A bait boat is carried by one hand, with up to 60 N at the middle of the grip. The carrying piece swings on two M5 bolts along a lengthwise axis, between nylon washers whose faces are 285 mm apart.

Below it lies a lid whose top is 10.5 mm above the axis; it must rise 34 mm and then slide out sideways while the grip is upright. For battery changes the grip folds 70 degrees to either side, where fixed stops meet it with flat faces 8 mm from the axis. Folded, it must leave the battery hatch free, which reaches 48 mm each side of the centre line. Nothing may stand more than 100 mm above the axis. It lives outdoors in the wet, and we build 300 boats a year.

A flat bar bent to a U does the whole job, so I laser-cut it from 5 mm 5052-H32 sheet, which bends well and resists fresh water, and fold it twice at 9 mm inner radius.

The legs' outer faces are 285 mm apart, to suit the washers. The stops meet the leg 8 mm from the axis, so the bar is 16 mm wide, and the leg ends are rounded about the 5.4 mm bolt hole. As a simple beam, 60 N gives 60 × 280 / 4 = 4,200 N mm on a section of 66.7 mm³: 63 MPa, a third of yield.

The grip's top is 62.5 mm above the axis. Its underside, at 57.5 mm, leaves 47 mm over the lid for the hand and for the 34 mm lift. Folded 70 degrees, the bar's inner edge lies 51 mm off centre, 3 mm clear of the hatch.

The part in CadQuery (millimetres):

```python
"""Handle. Its origin lies on the pivot axis, midway between the legs."""

import cadquery as cq

PIVOT_Z = 192.5
PIVOT_X = (154, 445)
HANDLE_TOP = 255
HANDLE_W = 16
HANDLE_T = 5
HANDLE_BEND = 9
HANDLE_HOLE = 5.4
SPIGOT_OUT = 2
NYLON_T = 1
HANDLE_SPAN = PIVOT_X[1] - PIVOT_X[0] - 2 * (SPIGOT_OUT + NYLON_T)


def arch(span, top, radius):
    """A block as wide as the handle, from below the pivot to the top, with its upper corners rounded."""
    return (
        cq.Workplane("XY", origin=(0, 0, -HANDLE_W))
        .box(span, HANDLE_W, top + HANDLE_W, centered=(True, True, False))
        .edges("|Y and >Z")
        .fillet(radius)
    )


top = HANDLE_TOP - PIVOT_Z
outside = arch(HANDLE_SPAN, top, HANDLE_BEND + HANDLE_T)
inside = arch(HANDLE_SPAN - 2 * HANDLE_T, top - HANDLE_T, HANDLE_BEND)
side = (
    cq.Workplane("YZ")
    .moveTo(0, top)
    .slot2D(2 * top + HANDLE_W, HANDLE_W, 90)
    .moveTo(0, 0)
    .circle(HANDLE_HOLE / 2)
    .extrude(HANDLE_SPAN, both=True)
)

result = outside.cut(inside).intersect(side)
```
